Join a quadcopter's leg to its skid. The datum is where their axes cross, at right angles.

The skid is a 10 mm tube that passes straight through. Foam sleeves, 19 mm across, begin 21.5 mm to either side and should butt against this part, which centres the skid. Only the foam may touch the ground.

The leg is a 16 mm tube with a 1 mm wall. It ends 7 mm up from the skid's axis, and its end has a slot 10 mm wide and 7 mm deep across it, at right angles to the skid, to fix its rotation.

In a bad landing 42 N pushes up on the skid, 116.5 mm from the leg. As the leg leans 24° from upright, square to the skid, that also twists it by 2 N m. Both tubes must come out with a hex key. It lives in wet grass, and 2,000 are needed each year.

Two crossing tubes must be gripped firmly, yet released with a key. One slit does both jobs: it lies in the plane of leg and skid and runs from the collar's mouth down into the skid's seat. Two M2.5 screws through ears close the collar, and a third through the neck closes the barrel. Their nuts are trapped in hexagon pockets.

A 9.9 mm web crosses the leg's seat and fills the slot in its end, so the twist doesn't rely on friction. The leg's seat is 16.05 mm and the skid's 9.96 mm, so the screws grip the skid first.

The barrel is 43 mm long, which lets both sleeves butt against it. At 13 mm across, it stays 3 mm inside the foam's outline and off the ground.

I mould it in PA6-GF30. The halves part in the plane of the slit, and slides form the seats. The ears thicken toward the collar. Landing strength needs a test.

The part in CadQuery (millimetres):

```python
"""Tee. x runs along the skid, y up the leg. Screws enter from +z, cross the slit and find their nuts in hexagon pockets."""

import math
import cadquery as cq

M25_HOLE = 2.7
LEAD_IN = 0.3
DRAFT = 1
HALF_DRAFT = math.tan(math.radians(DRAFT / 2))  # as a slope, on each side of the slit
LEG_D = 16
FORK_W = 10
FORK_DEPTH = 7
FORK_R = 3
KEY_PLAY = 0.1
SKID_D = 10
LEG_PLAY = 0.05  # in the leg's seat in the tee, until the screws take it up
SKID_GRIP = 0.04  # the skid's slit seat springs open by this much: a light push fit
TEE_SLIT_W = 1.4
HEEL_X = 2.2
TEE_HEEL_GAP = 0.7
CLAMP_SEAT, TEE_EAR_SEAT, HEAD_HOLE = 5.3, 3.7, 5  # from the middle of the slit to a head or nut, and the head's counterbore
TRAP_AF, RIB_AF, RIB_W, RIB_H = 5.2, 4.7, 1, 1.8  # a nut's hexagon pocket, and the ramped ribs that crush to keep it there
EAR_W = 17
TEE_BARREL_D, TEE_BARREL_L = 13, 43
TEE_COLLAR_D, TEE_H, TEE_BAND_D, TEE_BAND_H = 19.5, 26, 20, 3
TEE_TAPER_FROM, TEE_TAPER_TO, TEE_TAPER_T = 2, 14, 12
TEE_STOP = 7  # the floors that the leg's prongs stand on
TEE_CORE_D, TEE_CORE_H = 11.5, 12  # coring in the web between them
TEE_EAR_X, TEE_EAR_H, TEE_EAR_W, TEE_EAR_R = 12.5, 21.5, 8, 2
TEE_EAR_TIP_T, TEE_EAR_ROOT_T, TEE_EAR_ROOT_X = 10, 17, 4.5  # the ears thicken into the collar
TEE_NECK_H = 8
TEE_BLEND_R = 1
LEG_SEAT_R = (LEG_D + LEG_PLAY) / 2


def nut_trap():
    """The room for an M2.5 nut, from its seat at z = 0 upward, with a corner toward x. Two ribs lead it in and grip its flats."""
    rib = (
        cq.Workplane("YZ")
        .polyline([(RIB_AF / 2, 0), (TRAP_AF / 2, 0), (TRAP_AF / 2, RIB_H), (RIB_AF / 2, RIB_H - 2 * LEAD_IN)])
        .close()
        .extrude(RIB_W / 2, both=True)
    )
    trap = cq.Workplane("XY").polygon(6, TRAP_AF / math.cos(math.radians(30))).extrude(EAR_W / 2)
    return trap.cut(rib).cut(rib.mirror("XZ"))


TEE_SCREWS = [(-TEE_EAR_X, TEE_EAR_H, TEE_EAR_SEAT), (TEE_EAR_X, TEE_EAR_H, TEE_EAR_SEAT), (0, TEE_NECK_H, CLAMP_SEAT)]


def tee_leg_bore(beyond=0):
    """The leg's seat with its lead-in, less the web that the leg forks over, and the slit that runs down into the skid's seat."""
    mouth = TEE_H + LEAD_IN + beyond
    seat = (
        cq.Workplane("XY")
        .polyline([(0, TEE_STOP), (LEG_SEAT_R, TEE_STOP), (LEG_SEAT_R, TEE_H - LEAD_IN), (LEG_SEAT_R + LEAD_IN, TEE_H),
                   (LEG_SEAT_R + LEAD_IN, mouth), (0, mouth)])
        .close()
        .revolve(360, (0, 0), (0, 1))
    )
    web = (
        cq.Workplane("XY")
        .box(FORK_W - KEY_PLAY, 2 * (FORK_DEPTH - LEAD_IN), 2 * LEG_D)
        .edges("|Z")
        .fillet(FORK_R)
        .translate((0, TEE_STOP, 0))
    )
    core = cq.Workplane("ZX", origin=(0, TEE_CORE_H, 0)).circle(TEE_CORE_D / 2).extrude(FORK_DEPTH, taper=-DRAFT)
    wide, narrow = TEE_SLIT_W / 2 + HALF_DRAFT * (mouth - TEE_H), TEE_SLIT_W / 2 - HALF_DRAFT * TEE_H
    slit = (
        cq.Workplane("YZ")
        .polyline([(0, -narrow), (mouth, -wide), (mouth, wide), (0, narrow)])
        .close()
        .extrude(TEE_BARREL_L / 2, both=True)
    )
    bore = seat.cut(web).union(core).union(slit)
    for z in (TEE_HEEL_GAP / 2, -TEE_HEEL_GAP / 2 - TEE_SLIT_W):
        heels = (
            cq.Workplane("XY", origin=(0, 0, z))
            .pushPoints([(side * (TEE_EAR_X + HEEL_X + TEE_EAR_W / 2), TEE_EAR_H - TEE_EAR_W / 2 - LEAD_IN + mouth / 2) for side in (1, -1)])
            .rect(TEE_EAR_W, mouth)
            .extrude(TEE_SLIT_W)
        )
        bore = bore.cut(heels)
    return bore


def tee_skid_bore():
    """The skid's seat, with a lead-in at each end."""
    seat_r = (SKID_D - SKID_GRIP) / 2
    end = [(TEE_BARREL_L / 2, 0), (TEE_BARREL_L / 2, seat_r + LEAD_IN), (TEE_BARREL_L / 2 - LEAD_IN, seat_r)]
    return (
        cq.Workplane("XY")
        .polyline(end + [(-x, r) for x, r in reversed(end)])
        .close()
        .revolve(360, (0, 0), (1, 0))
    )


taper = (TEE_COLLAR_D - TEE_TAPER_T) / 2 / (TEE_TAPER_TO - TEE_TAPER_FROM)  # as a slope, on each cheek
wedge = [(TEE_EAR_ROOT_X, TEE_EAR_ROOT_T / 2), (TEE_EAR_X + TEE_EAR_W / 2 + 1, TEE_EAR_TIP_T / 2)]
wedge += [(x, -z) for x, z in reversed(wedge)]
ears = (
    cq.Workplane("XY", origin=(0, TEE_EAR_H, 0))
    .placeSketch(cq.Sketch().rect(2 * TEE_EAR_X + TEE_EAR_W, TEE_EAR_W).vertices().fillet(TEE_EAR_R))
    .extrude(TEE_COLLAR_D / 2, taper=DRAFT)
    .mirror("XY", union=True)
    .intersect(cq.Workplane("XZ").polyline(wedge + [(-x, -z) for x, z in wedge]).close().extrude(-TEE_H))
)
collar = (
    cq.Workplane("XY")
    .polyline([(0, TEE_TAPER_FROM), (TEE_COLLAR_D / 2, TEE_TAPER_FROM),
               (TEE_COLLAR_D / 2, TEE_H - TEE_BAND_H - (TEE_BAND_D - TEE_COLLAR_D) / 2),
               (TEE_BAND_D / 2, TEE_H - TEE_BAND_H), (TEE_BAND_D / 2, TEE_H), (0, TEE_H)])
    .close()
    .revolve(360, (0, 0), (0, 1))
)
cheeks = [(y, TEE_TAPER_T / 2 + taper * (y - TEE_TAPER_FROM)) for y in (0, TEE_H + 2)]
cheeks += [(y, -z) for y, z in reversed(cheeks)]
tee = (
    ears.union(collar)
    .intersect(cq.Workplane("YZ").polyline(cheeks).close().extrude(TEE_BARREL_L, both=True))
    .union(cq.Workplane("XY").cylinder(TEE_BARREL_L, TEE_BARREL_D / 2).rotate((0, 0, 0), (0, 1, 0), 90))
)
# the seam where the collar meets the barrel
tee = tee.edges(
    cq.selectors.BoxSelector(
        (-TEE_COLLAR_D / 2 - 1, TEE_TAPER_FROM, -TEE_BARREL_D),
        (TEE_COLLAR_D / 2 + 1, TEE_BARREL_D / 2 + 1, TEE_BARREL_D),
        boundingbox=True,
    )
).fillet(TEE_BLEND_R)
tee = tee.cut(tee_skid_bore()).cut(tee_leg_bore())
for x, y, seat in TEE_SCREWS:
    hole = cq.Workplane("XY", origin=(x, y, 0)).circle(M25_HOLE / 2).extrude(EAR_W, both=True)
    head = cq.Workplane("XY", origin=(x, y, seat)).circle(HEAD_HOLE / 2).extrude(TEE_BARREL_D / 2, taper=-DRAFT)
    nut = nut_trap().rotate((0, 0, 0), (1, 0, 0), 180).translate((x, y, -seat))
    tee = tee.cut(hole).cut(head).cut(nut)

result = tee
```
